The wooden thumb of our wearable hand swings on a fixed 2 mm pin. Its driven lever turns on that pin, but its outer cheek can't, because a fixed bracket fills the cheek's layer there. One 4.1 mm layer between lever and cheek is free. Use it to give the thumb a second bearing on the pin and to tie the cheek to it.

From the pivot, back and up: 2 mm pins through lever and cheek stand at (15.5, 21.5) and (17, 31). The cheek has one more hole to pin into, at (10.8, 15). The thumb swings by about 21 degrees. The drive can put 1.05 N m about the pivot, shared between your part and the lever. Quantity: 5,000 a year. No glue.

With only the 4 mm lever on the pivot, the thumb would wobble sideways. The brace doubles the bearing length to about 8 mm. It is a bent strap, 9 mm wide, laser cut from 4 mm birch plywood, that follows the pins from the pivot to the upper end and narrows to about 7 mm between the upper two.

The pivot hole is drilled 2.2 mm to run. The three others are 1.9 mm and grip their toothpicks. Two of these go through lever, brace and cheek. The third, nearer the pivot, joins brace and cheek only. It holds the cheek's lower end, which has no bearing of its own.

At a pin the strap keeps a section modulus of 4 × (9³ − 1.9³) / (6 × 9) = 53 mm³. Even if it took the whole 1.05 N m, that would be 20 MPa, and the lever beside it takes a share.

CAD program (build123d, mm):

```python
"""Thumb brace, drawn with x back and y up. The pivot lies at (2, 32), not at the origin."""

from collections import namedtuple
from math import asin, atan2, cos, degrees, dist, radians, sin, tan
from build123d import *

PLY = 4
TIGHT = 1.9  # hole that grips a toothpick; drilled in a jig, as the laser pierces nothing under 0.7 x the thickness
FREE = 2.2  # hole that turns on a toothpick; drilled as well
EYE = 4.5  # radius of link ends and spacers
THUMB_PIVOT = (2, 32)
THUMB_KNEE = ((17.5, 53.5), (19, 63))
Boss = namedtuple("Boss", "x y r")  # a circle that a contour runs round; a hollow if r is negative


def polar(r, angle, about=(0, 0)):
    return about[0] + r * cos(radians(angle)), about[1] + r * sin(radians(angle))


def bearing(a, b):
    return degrees(atan2(b[1] - a[1], b[0] - a[0]))


def contour(*nodes):
    """A face of lines and tangent arcs, counter-clockwise through corners (x, y), rounded corners (x, y, radius) and bosses."""
    rings = [n if isinstance(n, Boss) else Boss(n[0], n[1], 0) for n in nodes]
    ways = [bearing(a, b) - degrees(asin((b.r - a.r) / dist(a[:2], b[:2]))) for a, b in zip(rings, rings[1:] + rings[:1])]
    bends = []
    for k, (node, ring) in enumerate(zip(nodes, rings)):
        turn = (ways[k] - ways[k - 1]) % 360
        if not isinstance(node, Boss) and len(node) == 3:
            r = node[2] if turn < 180 else -node[2]
            ring = Boss(*polar(r, ways[k - 1] + 90, polar(-r * tan(radians(turn / 2)), ways[k - 1], node)), r)
        turn -= 360 * (ring.r < 0)
        bends.append([polar(ring.r, ways[k - 1] - 90 + turn * part, ring) for part in (0, 0.5, 1)])
    edges = []
    for bend, following in zip(bends, bends[1:] + bends[:1]):
        if dist(bend[0], bend[2]) > 1e-6:
            edges.append(Edge.make_three_point_arc(*bend))
        edges.append(Edge.make_line(bend[2], following[0]))
    return Face(Wire(edges))


def holes(diameter, *places):
    with Locations(*places):
        Circle(diameter / 2, mode=Mode.SUBTRACT)


THUMB_BRACE_PIN = polar(2 * PLY, bearing(THUMB_KNEE[0], THUMB_PIVOT), THUMB_KNEE[0])

with BuildPart() as part:
    with BuildSketch():
        add(contour(Boss(*THUMB_PIVOT, EYE), Boss(*THUMB_KNEE[0], EYE), Boss(*THUMB_KNEE[1], EYE), (15.8, 58.5, 1.5), (13, 55, 3)))
        holes(FREE, THUMB_PIVOT)
        holes(TIGHT, *THUMB_KNEE, THUMB_BRACE_PIN)
    extrude(amount=PLY)

result = part.part
```
